Please design the cover over the battery bay of a toy car. It must need a tool, and its screws must stay on it when undone.

x is from the car's middle, y forward from the rear axle, z up from the hull's seam. The opening is 21 wide, from y -3.9 to 105.2, with a round-ended pocket of 4.6 radius at each end, centred at y -10 and 112.7. The pocket floors are at z 41.8 and 53.0, with M2.5 inserts 1.4 below them. The trim around it has its top at z 49.5 at y -10, 55.7 at y 18, 52.9 at y 69 and 58.3 at y 105; match it. A scoop in the trim's top, 0.9 deep and about 16.4 wide, runs from y 135 back to the opening and must run on into the cover.

Underneath, a loose sealing lid has its top at z 47.1, from y 51 to 105, and must not lift. Its folded wire handle has legs at x ±8.5 and a lug up to z 50.2 at y 77.7. The deck is at about z 40.2 at y 29. Hands press on the cover, and it gets wet. 100,000 a year.

The cover doesn't seal; it locks the bay and holds the lid down. ABS, injection moulded, matches the trim around it. The roof is 2.4 mm thick where its top is plain and follows the trim's curve, about 20.3 mm wide, which leaves about 0.4 mm of gap each side.

A round tab at each end takes an M2.5 screw. Its head bears on 1.4 mm of plastic in a counterbore. Under the tab a recess, 5 mm across and 0.9 deep, houses a clip on the screw's waist, so the screw can't fall out.

Two cross ribs end 0.2 mm above the lid and stop it from lifting. They are 12 mm wide, so they stand between the legs of the folded handle. A third rib at y 29 ends just over the deck and props the long unsupported part under a hand.

A badge recess, a scoop, a raised pad and shallow grooves shape the top. The recess and the scoop are 0.9 mm deep and leave 1.5 mm of roof. The pad stands 1.3 mm proud. Solid, it would be 3.7 mm thick: it would be likely to show sink marks, and would take about 2.4 times as long to cool as a 2.4 mm wall. So it is hollowed 1.3 mm deep from below, which brings it back to 2.4 mm, and leaves 1.4 mm under the three grooves across it. The hollow stops about 2 mm inside the pad's edges, so that the roof isn't thin where the pad steps up.

The model, in FreeCAD:

```python
"""Hatch."""

import math
import FreeCAD as App
import Part
from FreeCAD import Vector

DRAFT = 0.7
HEAD_HOLE_D = 5.4
TIE_T = 1
SPINE_TOP = [(-18.5, 44.6), (-10, 49.5), (0, 53.1), (18, 55.7), (35, 55), (52, 53.1), (69, 52.9), (87, 55.5), (105, 58.3), (123, 60.2), (140, 61.2)]
SPINE_NOSE = (165.5, 49.8)
SPINE_HALF = 13.65
SPINE_FOOT_Z = 22
SPINE_ROOF = 2.4
HATCH_HALF = 10.3
HATCH_Y = (-3.7, 105)
TAB_HALF = 4.4
HATCH_SCREWS = [(-10, 44.1), (112.7, 55.3)]  # (y, seat)
TAB_T = 1.4
CLIP_D = 4.5
CLIP_ROOM = 0.9
CAPTIVE_CLEAR_D = 2.7
HATCH_TAB_T = TAB_T + CLIP_ROOM
BADGE_Y, BADGE_HALF, SCOOP_Y, SCOOP_HALF, RECESS_DEPTH = (35, 85), 8.4, (88, 135), 8.4, 0.9
PAD_Y, PAD_HALF, PAD_RISE = (-2.4, 24.5), 9.4, 1.3
VENT_Y, VENT_PITCH, VENT_SIZE = 14.7, 4.4, (9.5, 2)
ARROW = [(-4, -0.5), (4, -0.5), (0, 5.5)]
WELL_Y = (52, 103.3)
WELL_Z = (2.5, 45.5)
WELL_MIDDLE = sum(WELL_Y) / 2
LID_T = 1.6
HATCH_RIBS, HATCH_RIB_HALF, HATCH_PROP = (WELL_MIDDLE - 15, WELL_MIDDLE + 15), 6, (29, 40.4)  # ribs over the lid, and one (y, z) that stands over the deck


def slope(degrees):
    return math.tan(math.radians(degrees))


def polygon(points):
    points = [Vector(*p) for p in points]
    return Part.makePolygon(points + points[:1])


def ruled(*wires):
    """A solid ruled between outlines, whose flat sides are true planes."""
    faces = []
    for face in Part.makeLoft(list(wires), True, True).Faces:
        wire = face.OuterWire
        flat = all(e.Length - e.Vertexes[0].Point.distanceToPoint(e.Vertexes[-1].Point) < 1e-7 for e in wire.Edges)
        faces.append(Part.Face(polygon(tuple(v.Point) for v in wire.OrderedVertexes)) if flat else face)
    solid = Part.Solid(Part.Shell(faces))
    if solid.Volume < 0:
        solid.reverse()
    return solid


def peg(x, y, d, z0, z1, draft=DRAFT):
    """A boss or core pin, d across at z0, that narrows toward z1."""
    h = abs(z1 - z0)
    return Part.makeCone(d / 2, d / 2 - h * slope(draft), h, Vector(x, y, z0), Vector(0, 0, z1 - z0))


def rounded(x0, x1, y0, y1, z, r):
    """A rectangle with round corners."""
    arcs = [
        Part.makeCircle(r, Vector(x, y, z), Vector(0, 0, 1), angle, angle + 90)
        for x, y, angle in ((x1 - r, y1 - r, 0), (x0 + r, y1 - r, 90), (x0 + r, y0 + r, 180), (x1 - r, y0 + r, 270))
    ]
    edges = []
    for arc, following in zip(arcs, arcs[1:] + arcs[:1]):
        edges += [arc, Part.makeLine(arc.Vertexes[-1].Point, following.Vertexes[0].Point)]
    return Part.Wire(edges)


def block(xs, ys, z0, z1, draft=DRAFT, r=0):
    """A block of that plan at z0, which narrows toward z1."""
    wires = []
    for z, less in ((z0, 0), (z1, abs(z1 - z0) * slope(draft))):
        (x0, x1), (y0, y1) = sorted(xs), sorted(ys)
        x0, x1, y0, y1 = x0 + less, x1 - less, y0 + less, y1 - less
        wires.append(rounded(x0, x1, y0, y1, z, r - less) if r else polygon([(x0, y0, z), (x1, y0, z), (x1, y1, z), (x0, y1, z)]))
    return ruled(*wires)


def inset(points, by):
    """A flat polygon with each side moved inward."""
    ring = [Vector(x, y, 0) for x, y in points]
    hand = math.copysign(1, sum(a.cross(b).z for a, b in zip(ring, ring[1:] + ring[:1])))
    moved = []
    for a, p, b in zip(ring[-1:] + ring[:-1], ring, ring[1:] + ring[:1]):
        m, n = (Vector(-v.y, v.x, 0).normalize() * hand for v in (p - a, b - p))
        q = p + (m + n) * (by / (1 + m.dot(n)))
        moved.append((q.x, q.y))
    return moved


def upright(plan, z0, z1, draft=DRAFT):
    """An (x, y) polygon at z0, drawn to z1."""
    return ruled(polygon((x, y, z0) for x, y in plan), polygon((x, y, z1) for x, y in inset(plan, abs(z1 - z0) * slope(draft))))


def crosswise(curve, corners, half):
    """A side profile in (y, z), a spline closed by straight corners, drawn across the hull."""
    at = lambda points: [Vector(-half, y, z) for y, z in points]
    spline = Part.BSplineCurve()
    spline.interpolate(at(curve))
    wire = Part.Wire([spline.toShape(), *Part.makePolygon(at([curve[-1], *corners, curve[0]])).Edges])
    return Part.Face(wire).extrude(Vector(2 * half, 0, 0))


def spine_profile(drop=0.0):
    """The side profile of the spine, which is the trim around the hatch, drawn wider than the spine."""
    (y, z), (nose_y, nose_z) = SPINE_TOP[0], SPINE_NOSE
    tail = (y + (z - SPINE_FOOT_Z) * slope(DRAFT), SPINE_FOOT_Z)
    profile = crosswise(SPINE_TOP, [SPINE_NOSE, (nose_y + (nose_z - SPINE_FOOT_Z) * slope(DRAFT), SPINE_FOOT_Z), tail], SPINE_HALF + 2)
    return profile.translated(Vector(0, 0, -drop))


def round_ended(half, y0, y1, z0, z1, draft, round_aft=True):
    """A strip along the spine with one round end."""
    wires = []
    for z, less in ((z0, 0), (z1, abs(z1 - z0) * slope(draft))):
        r, way = half - less, 1 if round_aft else -1
        tip, root = (y0, y1) if round_aft else (y1, y0)
        centre = tip + way * half
        corners = [Vector(r, centre, z), Vector(r, root - way * less, z), Vector(-r, root - way * less, z), Vector(-r, centre, z)]
        arc = Part.Arc(corners[3], Vector(0, centre - way * r, z), corners[0]).toShape()
        wires.append(Part.Wire([*Part.makePolygon(corners).Edges, arc]))
    return ruled(*wires)


def hatch_tabs(z1, draft):
    (aft, aft_seat), (fore, fore_seat) = HATCH_SCREWS
    return [
        round_ended(TAB_HALF, aft - TAB_HALF, HATCH_Y[0] + 1, aft_seat - HATCH_TAB_T, z1, draft),
        round_ended(TAB_HALF, HATCH_Y[1] - 1, fore + TAB_HALF, fore_seat - HATCH_TAB_T, z1, draft, False),
    ]


def scoop():
    return round_ended(SCOOP_HALF, *SCOOP_Y, 62, 52, 3).cut(spine_profile(RECESS_DEPTH))


def make_hatch():
    plan = block((-HATCH_HALF, HATCH_HALF), HATCH_Y, 42, 62, 0.6).fuse(hatch_tabs(62, 0.6)).removeSplitter()
    hatch = plan.common(spine_profile()).cut(spine_profile(SPINE_ROOF))
    for y, seat in HATCH_SCREWS:
        hatch = hatch.fuse(peg(0, y, 2 * TAB_HALF - 0.6, seat + 6, seat - HATCH_TAB_T).common(spine_profile(1)))
    pad = block((-PAD_HALF, PAD_HALF), PAD_Y, 50, 59, 6).common(spine_profile(-PAD_RISE))
    hatch = hatch.fuse(pad.cut(spine_profile(1))).removeSplitter()
    # a hollow under the pad keeps it as thick as the roof
    hollow = block((SPINE_ROOF - PAD_HALF, PAD_HALF - SPINE_ROOF), (PAD_Y[0] + SPINE_ROOF, PAD_Y[1] - SPINE_ROOF), 50, 59)
    hatch = hatch.cut(hollow.common(spine_profile(SPINE_ROOF - PAD_RISE)))
    hatch = hatch.cut(scoop())
    hatch = hatch.cut(round_ended(BADGE_HALF, *BADGE_Y, 58, 49, 3).cut(spine_profile(RECESS_DEPTH)))
    for k in (-1, 0, 1):
        y = VENT_Y + k * VENT_PITCH
        vent = block((-VENT_SIZE[0] / 2, VENT_SIZE[0] / 2), (y - VENT_SIZE[1] / 2, y + VENT_SIZE[1] / 2), 58, 52, 1, 0.9)
        hatch = hatch.cut(vent.cut(spine_profile(-0.3)))
    hatch = hatch.cut(upright(ARROW, 57, 50, 1).cut(spine_profile(0.4 - PAD_RISE)))
    # ribs that keep the battery lid in, and prop the hatch under a hand
    for y, z in (*((y, WELL_Z[1] + LID_T + 0.2) for y in HATCH_RIBS), HATCH_PROP):
        rib = block((-HATCH_RIB_HALF, HATCH_RIB_HALF), (y - TIE_T / 2, y + TIE_T / 2), z, 58, -0.6)
        hatch = hatch.fuse(rib.common(spine_profile(SPINE_ROOF - 0.4)))
    for y, seat in HATCH_SCREWS:
        hatch = hatch.cut(peg(0, y, HEAD_HOLE_D, seat, 62, -DRAFT))
        hatch = hatch.cut(peg(0, y, CAPTIVE_CLEAR_D, seat + 1, seat - 3, 0.3))
        hatch = hatch.cut(peg(0, y, CLIP_D + 0.5, seat - TAB_T, seat - 4, -DRAFT))
    return hatch.removeSplitter()


result = make_hatch()
Part.show(result)
```
